Two of these plates carry the foot of a lifting boom, one on each side. Each ties the boom tube to the pivot below it.

From the pivot's centre, along and across the boom: the tube is 100 mm wide and 180 deep, its axis 200 above the pivot. Its tail is cut on a 20° slant, and starts 112 behind at the underside, 79 on the axis and 46 at the top. The pivot pin is 40 mm, in a fixed pedestal head of 85 mm radius and 99 mm width. The telescope cylinder's 30 mm foot pin sits at (142, 44). On the left, an angle sensor needs two M4 threads at (2, 140) and (58, 140).

The pivot bears up to 50 kN, the cylinder 31 kN, each shared by both plates. The boom swings from -25° to +60°; keep within 280 mm of the pivot towards the rear, where the operator's handle stands. Outdoor use; 400 plates a year.

Both pins bear directly in the plate, so pin pressure sets the thickness. At 12 mm, the pivot gives 25,000 / (40 x 12) = 52 MPa and the cylinder pin 15,500 / (30 x 12) = 43 MPa. S355 carries that without bosses, and a laser cuts the outline.

The plates lie flat on the tube's sides and are welded there. They run up to 225 mm above the pivot, which overlaps the tube by 115 mm and gives a long weld on each edge. Around the pivot the outline is a 124 mm radius, and the rear upper corner stays within about 245 mm of it, clear of the handle at any lift angle.

Welding pulls the plates, so both pin holes are reamed in line afterwards, to the 40 and 30 mm drawn. The laser cuts them 1 mm smaller, to leave metal for the reamer. The sensor's threads are blind, 8 mm deep. Both plates get them, so one part fits either side.

CAD program (build123d, mm):

```python
"""Heel plate."""

from functools import cache
from math import acos, copysign, degrees, radians, sin, tan
from build123d import *

cheek_t = 12
pitch_of = {3: 0.5, 4: 0.7, 5: 0.8, 6: 1, 8: 1.25, 10: 1.5, 12: 1.75, 16: 2, 20: 2.5}
pivot_d = 40
pin_d = 30
reach_foot = (142, 44)
heel = [((0, 0), 124), (190, -28, 30), (183, 135, 20), (115, 225, 20), (-95, 225, 10), (-124, 145, 60)]
boom_level_at = (30, 140)  # on the left heel plate
level_feet = 28


def feet(centre, half):
    return [(centre[0] - half, centre[1]), (centre[0] + half, centre[1])]


def outline(corners, plane=Plane.XY):
    """A flat face of straights and tangent arcs through corners."""
    ends = [isinstance(c[0], tuple) for c in corners]
    spots = [Vector(*c[0]) if end else Vector(c[0], c[1]) for c, end in zip(corners, ends)]
    sense = copysign(1, sum(a.cross(b).Z for a, b in zip(spots, spots[1:] + spots[:1])) + 1e-6)
    rounds = []
    for k, corner in enumerate(corners):
        if ends[k]:
            rounds.append((spots[k], sense * corner[1]))
        elif len(corner) == 2:
            rounds.append((spots[k], 0))
        else:
            back, on = ((spots[j % len(spots)] - spots[k]).normalized() for j in (k - 1, k + 1))
            centre = spots[k] + (back + on).normalized() * (corner[2] / sin(radians(back.get_angle(on) / 2)))
            rounds.append((centre, copysign(corner[2], on.cross(back).Z)))
    lines = []
    for (a, ra), (b, rb) in zip(rounds, rounds[1:] + rounds[:1]):
        normal = (b - a).normalized().rotate(Axis.Z, degrees(acos((rb - ra) / (b - a).length)))
        lines.append((a - normal * ra, b - normal * rb))
    with BuildSketch(plane) as face:
        with BuildLine():
            for (a, b), (c, _) in zip(lines, lines[1:] + lines[:1]):
                Line(a, b)
                if (c - b).length > 1e-6:
                    TangentArc(b, c, tangent=b - a)
        make_face()
    return face.sketch


def half_section(points):
    """The (radius, z) section of a round piece."""
    return outline(points, Plane.XZ)


@cache
def port(d, depth, core, bottom):
    """A thread down from z = 0, in a drilled hole that goes on to bottom and ends in the drill's point."""
    with BuildPart() as hole:
        revolve(half_section([(0, 0), (d / 2, 0), (d / 2, -depth), (core / 2, -depth), (core / 2, -bottom), (0, -bottom - core / 2 * tan(radians(31)))]), Axis.Z)
    return hole.part


def tapped(d, depth):
    """A blind thread, with its tap drill two pitches deeper."""
    return port(d, depth, round(d - pitch_of[d], 1), depth + 2 * pitch_of[d])


@cache
def make_heel_plate():
    with BuildPart() as plate:
        extrude(outline(heel), cheek_t)
        Hole(pivot_d / 2)
        with Locations(reach_foot):
            Hole(pin_d / 2)
        with Locations(*[Pos(x, y, 0) * Rot(180, 0, 0) for x, y in feet(boom_level_at, level_feet)]):
            add(tapped(4, 8), mode=Mode.SUBTRACT)
    return plate.part


result = make_heel_plate()
```
